The upper and lower skins of an aircraft's left wing meet in a seam along the leading edge. The outer part of this seam needs a backing that both skins can be bonded to.

Datum: the inner end of this stretch, on the leading edge.

- The stretch runs 265.8 mm outboard, measured across the flight direction, up to the tip rib. Another backing piece ends 0.2 mm inboard of the datum.
- The leading edge is straight and swept back 35.6°.
- The wing's chord falls from 253 to 152 mm. Six millimetres behind the edge, the nose is about 12 mm high at the inner end and 9 mm at the outer end.
- Skins are 0.5 mm thick, with a 0.15 mm glue line.
- Ribs begin 7.6 mm or more behind the edge.
- The seam faces 383 Pa of air pressure in a dive, rain, and knocks in a carrying bag.
- Keep it light. 100 a year.

Two 0.5 mm skins can't be joined edge to edge, so each needs a surface behind it. The strip is a channel that fits inside the nose and opens aft. One flank takes the upper skin and the other the lower.

Its outside lies 0.65 mm under the wing's surface, for skin and glue. This face tapers and curves along its whole length. Sintered PA12 follows it without a tool.

The flanks are 0.9 mm thick to save mass. The front is thicker, because the seam lies there and takes the knocks. The channel reaches 5 mm back, square to the leading edge and measured on the skin. That is 6.1 mm in the flight direction. The flanks' ends are cut square to the skin, so their inner corners lie further aft, at about 7 mm. The nearest rib begins at 7.6 mm, which leaves 0.6 mm free.

The strip is about 327 mm long along the edge. It ends 0.2 mm short of the tip rib, so that it drops into place without trimming.

The model, in CadQuery:

```python
"""Left outer strip, in the aircraft's axes: x outboard from the centre line, y aft from the spinner's tip, z up.

The brief's datum lies at (440, 404.9, 80).
"""

import math
import cadquery as cq

ROOT_X, TIP_X = 166, 713  # the two seams of a wing
SEAM = 0.4
SKIN = 0.5
BOND = 0.15  # glue line
ROOM = SKIN + BOND
TOP, BOTTOM = 1, -1
STATIONS = [
    (0, 24, 649, 77, 90, 1),
    (34, 49, 643, 77.5, 90, 0.82),
    (75, 108, 623, 79.5, 90, 0.42),
    (120, 164, 601, 81.5, 90, 0.1),
    (166, 209, 589, 82.5, 90, 0),
    (220, 248, 591, 82, 89.5, 0),
    (280, 290.5, 605, 81.5, 89, 0),
]
TIP_STATION = (TIP_X, 600, 749, 77.5, 86, 0)
WING_SECTION = {TOP: (0.195, 0.265, 0.11, 0.095), BOTTOM: (0.115, 0.075, 0.13, 0.16)}  # reflexed, in chords
HULL_SECTION = {TOP: (0.235, 0.28, 0.13, 0.105), BOTTOM: (0.088, 0.14, 0.14, 0.15)}


def station_slopes(column):
    """Slopes of the smooth curve through one column of STATIONS: level at the centre line, running out into the straight wing."""
    rows = [*STATIONS, TIP_STATION]
    steps = [b[0] - a[0] for a, b in zip(rows, rows[1:])]
    rates = [(b[column] - a[column]) / step for a, b, step in zip(rows, rows[1:], steps)]
    slopes = [0, *rates[1:]]
    for _ in range(20):
        for i in range(1, len(slopes) - 1):
            left, right = steps[i - 1], steps[i]
            slopes[i] = (right * (3 * rates[i - 1] - slopes[i - 1]) + left * (3 * rates[i] - slopes[i + 1])) / (2 * (left + right))
    return slopes


def station(x):
    """Leading and trailing edge y, their z, and the hull's share at x."""
    x = abs(x)
    if x >= STATIONS[-1][0]:
        return [STATIONS[-1][c] + station_slopes(c)[-1] * (x - STATIONS[-1][0]) for c in range(1, 6)]
    i = max(k for k, row in enumerate(STATIONS) if row[0] <= x)
    a, b = STATIONS[i : i + 2]
    step = b[0] - a[0]
    t = (x - a[0]) / step
    return [a[c] + (b[c] - a[c]) * t * t * (3 - 2 * t) + step * t * (1 - t) * ((1 - t) * station_slopes(c)[i] - t * station_slopes(c)[i + 1]) for c in range(1, 6)]


def aerofoil(weights, s):
    """Height of one side of a section over its chord line, in chords, at the fraction s * s of the chord."""
    u = s * s
    return s * (1 - u) * sum(w * math.comb(3, i) * u**i * (1 - u) ** (3 - i) for i, w in enumerate(weights))


def skin_point(x, s, side, depth=0.0):
    """The point that lies depth under the skin, in the plane x. s runs from 0 at the leading edge to 1 at the trailing edge."""
    if depth:
        along = (skin_point(x, s + 1e-4, side) - skin_point(x, s - 1e-4, side)).normalized()
        inward = cq.Vector(0, along.z, -along.y) * side
        lean = (skin_point(x + 0.5, s, side) - skin_point(x - 0.5, s, side)).dot(inward)
        return skin_point(x, s, side) + inward * depth * math.hypot(1, lean)
    lead, trail, lead_z, trail_z, hull = station(x)
    weights = [w + (h - w) * hull for w, h in zip(WING_SECTION[side], HULL_SECTION[side])]
    height = (trail - lead) * aerofoil(weights, s) + SKIN * s * s + 0.05
    return cq.Vector(x, lead + (trail - lead) * s * s, lead_z + (trail_z - lead_z) * s * s + side * height)


def chord_s(x, y):
    lead, trail = station(x)[:2]
    return math.sqrt(max(y - lead, 0) / (trail - lead))


def spread(first, last, count):
    return [first + (last - first) * k / (count - 1) for k in range(count)]


def curve(points):
    return cq.Edge.makeSpline(points, parameters=list(range(len(points))))


def between(a, b):
    """The closed outline of two curves that run side by side."""
    return cq.Wire.assembleEdges(
        [a, cq.Edge.makeLine(a.endPoint(), b.endPoint()), b, cq.Edge.makeLine(b.startPoint(), a.startPoint())]
    )


SLIP = 0.2
STRIP_T, STRIP_REACH = 0.9, 5  # a channel behind the leading edge's seam, which each skin laps by 5 or more
RIB_GAP = 0.7
RIB_FLANGE = 7
WING_RIB_X = ROOT_X + RIB_GAP / 2


def strip_reach(x):
    """How far the nose strip runs aft of the leading edge, measured on the skin. The flanks' inner corners lie up to 0.9 further aft."""
    return STRIP_REACH * math.hypot(1, station(x + 0.5)[0] - station(x - 0.5)[0])


def nose_strip(x0, x1, count):
    sections = []
    for x in spread(x0, x1, count):
        lead, _, lead_z = station(x)[:3]
        last = chord_s(x, lead + strip_reach(x))
        outside = [skin_point(x, abs(s), TOP if s > 0 else BOTTOM, ROOM) for s in spread(-last, last, 16)]
        lower, upper = ([skin_point(x, s, side, ROOM + STRIP_T) for s in spread(0.7 * last, last, 3)] for side in (BOTTOM, TOP))
        throat = cq.Vector(x, lead + 0.4 * strip_reach(x), lead_z + 0.8)
        inside = cq.Edge.makeSpline([*lower[::-1], throat, *upper], parameters=[0, 1, 2, 6, 11, 12.5, 14])
        sections.append(between(curve(outside), inside))
    return cq.Solid.makeLoft(sections)


TIP_RIB_X = TIP_X - SEAM / 2
RIB_X = (226, 358, 440, 546, 622)
STRIP_X = (WING_RIB_X + RIB_FLANGE + SLIP, RIB_X[2], TIP_RIB_X - RIB_FLANGE - SLIP)  # the nose strip is in two lengths, to fit the printer

result = cq.Workplane(obj=nose_strip(*STRIP_X[1:], 5))
```
